- Front end of a robot's forearm: a fork that carries a tilting head and both wrist drives.
- Datum: the wrist centre, with x along the tilt axis, y forward, z up.
- Head: 82 mm wide, with a round body of 86 mm. A 65 mm bearing at x = 49.5 guides it, and lip seals on both sides keep oil in and water out.
- Worm wheels: up to 99.2 mm across, at x = ±63; worms exactly 57 mm from their axis.
- Outer wheel bearings: in two round covers with 100 mm spigots, seated at x = ±90.
- Motors: 58 mm square, 40 mm spigot, four M4 on 63 mm, faces 80 mm behind the meshes. They lie inside the forearm.
- Forearm: ends at y = -100, 210 wide and 174 high outside, with four M8 threads and, for two 6 mm dowels, a hole and a slot at x = ±30, z = -54.
- Peak load: 160 N m on the tilt wheel, pitch radius 46 mm.
- Gear oil inside, hosing outside. 400 a year.

A closed fork with two gear chambers calls for a casting, and 400 a year suits sand and A356. The chambers are cored 6 mm under size and then bored.

Those two 100 mm bores settle the mesh, since the covers in them carry the wheels' bearings. They are held to H6, and the covers are a light press fit. Behind the chambers, walls of 10 and 13.5 mm part them from the fork. The gap is 84 mm at the axis, 1 mm clear of the head on each side, and opens above and below for draft.

With level worms, a motor's top would reach 57 + 29 = 86 mm, and the forearm reaches only 87 there, wall included. So I tilt both worms by 15°, and the motors slope down into the forearm. The tilt worm's thrust, 160 / 0.046 = 3.5 kN, goes onto a shoulder at its bearing, or back onto the motor.

The model, in CadQuery:

```python
"""Wrist housing."""

import math
import cadquery as cq

WRIST_BACK = -100
DRAFT = 1.5
CHEEK = 85
WRIST_ROWS = [(WRIST_BACK, -105, 105, 87, 5), (-55, -101, 101, 86, 5),
              *[(CHEEK * math.sin(math.radians(a)), -w, w, CHEEK * math.cos(math.radians(a)), 5)
                for a, w in ((0, 97), (15, 96), (30, 95), (45, 94), (58, 92), (70, 88), (80, 82))]]
PITCH = {3: 0.5, 4: 0.7, 5: 0.8, 6: 1, 8: 1.25, 10: 1.5, 12: 1.75, 16: 2}
CLEAR = {3: 3.4, 4: 4.5, 5: 5.5, 6: 6.6, 8: 9, 10: 11, 12: 13.5, 16: 17.5}
LEAD = 0.5  # lead-in chamfer
GLAND_WIDE, GLAND_DEEP = 2.7, 1.6  # 20% of squeeze, 73% of fill


class Motor:
    """A bought servo motor with brake and resolver, its flange and shaft made to order; its face is z = 0 and its shaft points to +z."""

    def __init__(self, square, lengths, spigot, bolt_circle, screw):
        self.square = square
        self.lengths = lengths  # flange, stator, brake, resolver
        self.spigot = spigot
        self.bolt_circle = bolt_circle
        self.screw = screw  # size, length

    @property
    def spots(self):
        return ring_of(self.bolt_circle / 2, 4, 45)


SMALL_MOTOR = Motor(58, (8, 88, 30, 24), 40, 63, (4, 16))
MOTOR_SPIGOT = 3
FORK_HALF = 42
FORK_FLOOR = [(-69, 95), (-62, 0), (-68, -25), (-90, -65), (-92, -95)]  # y, z
WHEEL_X = 63
WORM_CENTRES, WORM_TILT = 57, 15
WORM_NOSE = 34
WORM_MOTOR = -80
WORM_BEARING, WORM_NEEDLE, WORM_SHOULDER = (15, 35, 16), (10, 14, 10), -54
CHAMBER, CHEEK_FACE = 100, 90
TILT_FLOOR, ROLL_FLOOR = 52, 55.5  # of the two wheels' chambers
CHEEK_COVER = (126, 57)  # diameter, screws' radius
TRUNNION_SEAL = (50, 62, 7)
CROSS_SEAL = (55, 63, 5)
SLEEVE_BEARING, SLEEVE_BEARING_X, SLEEVE_FLOAT = (50, 65, 7), 49.5, 0.5
CROSS_SEAL_X = SLEEVE_BEARING_X - SLEEVE_FLOAT - CROSS_SEAL[2]
WRIST_SCREWS = {30: [(16, 70), (-16, 70)], 80: [(63, -67), (-63, -67)]}  # by length; the long ones pass through the cheeks
WRIST_DOWELS = [(30, -54), (-30, -54)]
WRIST_THREAD = 14  # of each screw in the forearm


def facing(origin, normal, across):
    """A work plane whose z looks out of the piece."""
    return cq.Plane(origin=origin, xDir=across, normal=normal)


def left(x, y=0, z=0):
    return facing((x, y, z), (-1, 0, 0), (0, 0, 1))


def right(x, y=0, z=0):
    return facing((x, y, z), (1, 0, 0), (0, 0, 1))


def front(y, x=0, z=0):
    return facing((x, y, z), (0, 1, 0), (-1, 0, 0))


def back(y, x=0, z=0):
    return facing((x, y, z), (0, -1, 0), (1, 0, 0))


def flipped(plane):
    return facing(plane.origin, plane.zDir * -1, plane.xDir)


def polar(radius, angle):
    return radius * math.cos(math.radians(angle)), radius * math.sin(math.radians(angle))


def ring_of(radius, count, start=0):
    return [polar(radius, start + 360 * k / count) for k in range(count)]


def half_oval(half, high, fullness, lean=0, count=12):
    """Evenly spaced points over one half of a superellipse, which leans in from its widest line for draft."""
    turns = [k * math.pi / 400 for k in range(401)]
    rise = [math.sin(t) ** (2 / fullness) if 0 < k < 400 else 0 for k, t in enumerate(turns)]
    fine = [cq.Vector((half - lean * r) * math.copysign(abs(math.cos(t)) ** (2 / fullness), math.cos(t)), high * r, 0)
            for t, r in zip(turns, rise)]
    run = [0]
    for a, b in zip(fine, fine[1:]):
        run.append(run[-1] + (b - a).Length)
    out, i = [fine[0]], 0
    for k in range(1, count):
        s = run[-1] * k / count
        while run[i + 1] <= s:
            i += 1
        out.append(fine[i] + (fine[i + 1] - fine[i]) * ((s - run[i]) / (run[i + 1] - run[i])))
    return [*out, fine[-1]]


def cross_section(y, x0, x1, high, fullness):
    edges, lean = [], math.tan(math.radians(DRAFT)) * high * min(fullness - 2, 1)
    for side in (1, -1):
        points = [cq.Vector((x0 + x1) / 2 + p.x, y, side * p.y) for p in half_oval((x1 - x0) / 2, high, fullness, lean)]
        ways = [cq.Vector(-lean, 0, way * side * high).normalized() * (points[1] - points[0]).Length for way in (1, -1)]
        edges.append(cq.Edge.makeSpline(points, tangents=ways, parameters=[float(k) for k in range(len(points))], scale=False))
    return cq.Wire.assembleEdges(edges)


def even(rows, count):
    """Rows at even steps, on curves that pass through the given ones and never overshoot them."""
    steps = [math.hypot(b[0] - a[0], max(abs(v - u) for u, v in zip(a[1:4], b[1:4]))) for a, b in zip(rows, rows[1:])]
    rates = [[(v - u) / h for u, v in zip(a, b)] for a, b, h in zip(rows, rows[1:], steps)]
    slopes = [rates[0], *([2 * p * q / (p + q) if p * q > 0 else 0 for p, q in zip(a, b)] for a, b in zip(rates, rates[1:])), rates[-1]]
    out = []
    for i in range(count):
        s, k = i * sum(steps) / (count - 1), 0
        while k < len(steps) - 1 and s > steps[k]:
            s, k = s - steps[k], k + 1
        t, h = s / steps[k], steps[k]
        out.append([(1 + 2 * t) * (1 - t) ** 2 * a + t * (1 - t) ** 2 * h * p + t * t * (3 - 2 * t) * b + t * t * (t - 1) * h * q
                    for a, b, p, q in zip(rows[k], rows[k + 1], slopes[k], slopes[k + 1])])
    return out


def body(rows, count=20):
    """A smooth solid along y."""
    return cq.Workplane(obj=cq.Solid.makeLoft([cross_section(*row) for row in even(rows, count)]))


CENTRE = [(0, 0)]


def turned(profile, plane, spots):
    """Solids of revolution about the plane's z, one at each spot."""
    tool = cq.Workplane("XZ").polyline(profile).close().revolve(360, (0, 0, 0), (0, 1, 0)).val()
    return cq.Workplane(plane).pushPoints(spots).eachpoint(lambda spot: tool.moved(spot), True)


def bored(plane, d, depth, spots=CENTRE, over=0, lead=0):
    """Round cutters running down from the plane; over is how far metal stands above it."""
    r = d / 2
    if lead:
        return turned([(0, 0), (r + lead, 0), (r, -lead), (r, -depth), (0, -depth)], plane, spots)
    return cq.Workplane(plane).workplane(offset=-depth).pushPoints(spots).circle(r).extrude(depth + over)


def piloted(plane, spots, size, depth, d, deep):
    """A blind hole with the point of its pilot drill below."""
    r, tip = size / 2, d / 2 * math.tan(math.radians(20))
    return turned([(0, 0), (r, 0), (r, -depth), (d / 2, -depth), (d / 2, -deep), (0, -deep - tip)], plane, spots)


def tapped(plane, spots, thread, depth):
    pitch = PITCH[thread]
    return piloted(plane, spots, thread, depth, round((thread - pitch) * 20) / 20, depth + 2 * pitch)


def reamed(plane, spots, d, depth):
    return piloted(plane, spots, d, depth, d - 0.2, depth + 1)


def pocket(plane, wide, high, corner, over):
    outline = cq.Sketch().rect(wide, high).vertices().fillet(corner)
    return cq.Workplane(plane).placeSketch(outline).extrude(over)


def gland(plane, bore):
    """The recess for an O-ring at the mouth of a bore."""
    return bored(plane, bore + 2 * GLAND_WIDE, GLAND_DEEP)


def motor_seat(plane, motor):
    """O-ring recess, register and screw holes for a motor."""
    return [bored(plane, motor.spigot, MOTOR_SPIGOT + 0.5), gland(plane, motor.spigot),
            tapped(plane, motor.spots, motor.screw[0], motor.screw[1] - motor.lengths[0] + 1.5)]


def worm_plane(x, along=0):
    """On a worm's axis: z runs from the motor to the mesh, x points to the wheel."""
    way, down = cq.Vector(0, *polar(1, WORM_TILT)), cq.Vector(0, *polar(1, WORM_TILT - 90))
    return facing(cq.Vector(x, 0, 0) - down * WORM_CENTRES + way * along, way, down)


def fork_gap():
    gap = (
        cq.Workplane("YZ")
        .polyline([*FORK_FLOOR, (CHEEK + 20, FORK_FLOOR[-1][1]), (CHEEK + 20, FORK_FLOOR[0][1])])
        .close()
        .extrude(FORK_HALF + 5, both=True)
    )
    side = [(FORK_HALF + 2, -100), (FORK_HALF, 0), (FORK_HALF + 2, 100)]
    drafted = cq.Workplane("XZ").polyline([*side, *[(-x, -z) for x, z in side]]).close().extrude(150, both=True)
    return gap.intersect(drafted)


def wrist_screw_seat(long):
    return front(WRIST_BACK + long - WRIST_THREAD)


def wrist_cuts():
    cuts = [reamed(back(WRIST_BACK), WRIST_DOWELS, 6, 6)]
    for side, way, floor, seal, seal_end in ((left, -1, TILT_FLOOR, TRUNNION_SEAL, TILT_FLOOR),
                                             (right, 1, ROLL_FLOOR, CROSS_SEAL, CROSS_SEAL_X + CROSS_SEAL[2])):
        x = way * WHEEL_X
        face, bottom, mouth = side(way * CHEEK_FACE), side(way * floor), side(way * seal_end)
        motor = flipped(worm_plane(x, WORM_MOTOR))
        needle = WORM_NOSE - WORM_NEEDLE[2]
        cuts += [bored(face, CHEEK_COVER[0] + 1, 0, over=16),
                 bored(face, CHAMBER, CHEEK_FACE - floor), gland(face, CHAMBER),
                 bored(bottom, seal[1] - 6, floor - FORK_HALF + 0.5)]
        if way > 0:
            cuts.append(bored(bottom, SLEEVE_BEARING[1], floor - seal_end, lead=LEAD))
        cuts += [bored(mouth, seal[1], seal[2], lead=LEAD),
                 tapped(face, ring_of(CHEEK_COVER[1], 6, 15 * way), 4, 8),
                 pocket(motor, SMALL_MOTOR.square + 2, SMALL_MOTOR.square + 2, 6, over=20),
                 bored(motor, WORM_BEARING[1], WORM_SHOULDER - WORM_MOTOR), *motor_seat(motor, SMALL_MOTOR),
                 bored(motor, 29, needle - WORM_MOTOR),
                 reamed(flipped(worm_plane(x, needle)), CENTRE, WORM_NEEDLE[1], WORM_NEEDLE[2])]
    for (long, spots), metal in zip(WRIST_SCREWS.items(), (20, 96)):
        cuts += [bored(wrist_screw_seat(long), 14, 0, spots, over=metal),
                 bored(back(WRIST_BACK), CLEAR[8], long - WRIST_THREAD + 0.5, spots)]
    return cuts


result = body(WRIST_ROWS).cut(fork_gap())
for tool in wrist_cuts():
    result = result.cut(tool)
```
